Three of these cross members in each dry cabinet, 1,500 a year, give the magnetic door gaskets a flat face to hold on to between side walls 556 mm apart, whose front edges turn back in 12 mm lips. The face lies flush with those edges, 25 mm behind the door faces; a bar 40 mm high is centred on its front, and the gaskets' sealing strips reach 17.3 mm above and 19.1 mm below that bar. An open 6 kg door brings 59 N down and 34 N inward to the bar under it and 34 N outward to the bar over it, and the lowest member instead stands behind a plinth, reaches equally far above it, and has the floor's front skirt 12 mm behind its face.

A magnetic gasket needs flat steel, so this is a folded tray with its plain face to the front. It is 1.2 mm DC01, laser cut, folded, and powder coated after welding.

The face is 84 mm high: 40 mm behind the bar and 22 mm showing on each side of it. The bend takes 2.4 mm of that, which leaves 19.6 mm flat for a gasket that reaches 19.1 mm.

Rims 12 mm deep run round all four edges. At the ends they lie against the side walls' lips, over the same depth, and can be welded there. The bends leave a groove in the face at this joint, 2.4 mm wide on this part and 3.6 mm on the side wall, and the gaskets cross it. The weld must therefore fill it from the front and be ground flush before coating. Along the top and bottom the rims raise the section's second moment from 12 mm⁴ for a flat strip to about 1,000 mm⁴, which helps to keep the face straight during welding. On the lowest member the lower rim also meets the floor's skirt and can be welded to it.

The part in OpenSCAD (millimetres):

```openscad
// Land: the cross member, laid on its face. z = 0 is the front, z runs into the cabinet, and y runs along its height.

$fn = 96;

WIDTH = 600;
INNER_W = 556;
SKIN = 1.2;
RAIL_H = 40;
LIP = 12;
JAMB = (WIDTH - INNER_W) / 2;

w = INNER_W;
h = RAIL_H + 2 * JAMB;
depth = LIP;
t = SKIN;
bend = 1;  // inside radius in thicknesses

relief = (2 * bend + 3) * t;
eps = 0.01;

// Rectangle that stands on y = 0, with its two lower corners rounded.
module trough(w, depth, r) {
    hull() {
        for (x = [-1, 1] * (w / 2 - r))
            translate([x, r]) circle(r);
        translate([-w / 2, r]) square([w, depth - r]);
    }
}

// U section
module channel(w, depth, t, bend = 1) {
    difference() {
        trough(w, depth, bend * t + t);
        translate([0, t]) trough(w - 2 * t, depth, bend * t);
    }
}

module bar(length) {
    rotate([90, 0, 90])
        linear_extrude(height = length, center = true)
            children();
}

module walls(span, length) {
    difference() {
        bar(length - 2 * t - 0.4) channel(span, depth, t, bend);
        for (x = [-1, 1] * length / 2)
            translate([x, 0, 0])
                cube([relief, span + 2 * eps, relief], center = true);
    }
}

union() {
    walls(h, w);
    rotate([0, 0, 90]) walls(w, h);
}
```
